- Bottom of a grinding jar that holds steel balls and powder, dry or in water.
- Datum: the jar's underside, z = 0.
- Above it stands a round stainless wall, 243 outside and 232 inside, which can start at any height. The inside must be smooth across the joint.
- Below lies a rubber pad, 243 across with a hole of 116. The holder round the jar has a bore of 245.
- Balls up to 30 mm, and powder must not pack where they can't reach.
- 14 kg of charge is thrown about at 8.4 g. The lid's clamp presses down through the wall with up to 9 kN.
- 240 a year; press dies don't pay.

Powder packs in any corner tighter than the ball, so the inner corner gets a radius of 15, that of the largest ball. This makes the floor a shallow dish instead of a flat disc, and it moves the joint up off the corner. The dish is 26 high; the corner ends at 25, so the weld lies in the straight wall, where it can be ground and polished flush.

Stainless 304 stands the water and welds to the wall. At 240 a year without a die, the dish is turned from bar.

The bottom is 10 thick, as balls strike and wear it, and it spans the pad's hole. The rim matches the wall at 243 and 232. It has an outside chamfer of 2 for the weld, which leaves 3.5 of the 5.5 wall to butt. The clamp's force goes straight down the rim into the pad. Polishing comes after welding.

The part in FreeCAD (millimetres):

```python
"""Jar floor."""

import FreeCAD as App
import Part
from FreeCAD import Vector

JAR_D = 243
JAR_BORE = 232
JAR_END = 10
JAR_FLOOR_H = 26
BALL_D = 30


def edges_at(shape, z):
    return [e for e in shape.Edges if abs(e.CenterOfMass.z - z) < 0.001]


outside = Part.makeCylinder(JAR_D / 2, JAR_FLOOR_H)
outside = outside.makeChamfer(1, edges_at(outside, 0))
outside = outside.makeChamfer(2, edges_at(outside, JAR_FLOOR_H))

inside = Part.makeCylinder(JAR_BORE / 2, JAR_FLOOR_H - JAR_END, Vector(0, 0, JAR_END))
inside = inside.makeFillet(BALL_D / 2, edges_at(inside, JAR_END))  # the largest ball sweeps the corner

result = outside.cut(inside)
Part.show(result)
```
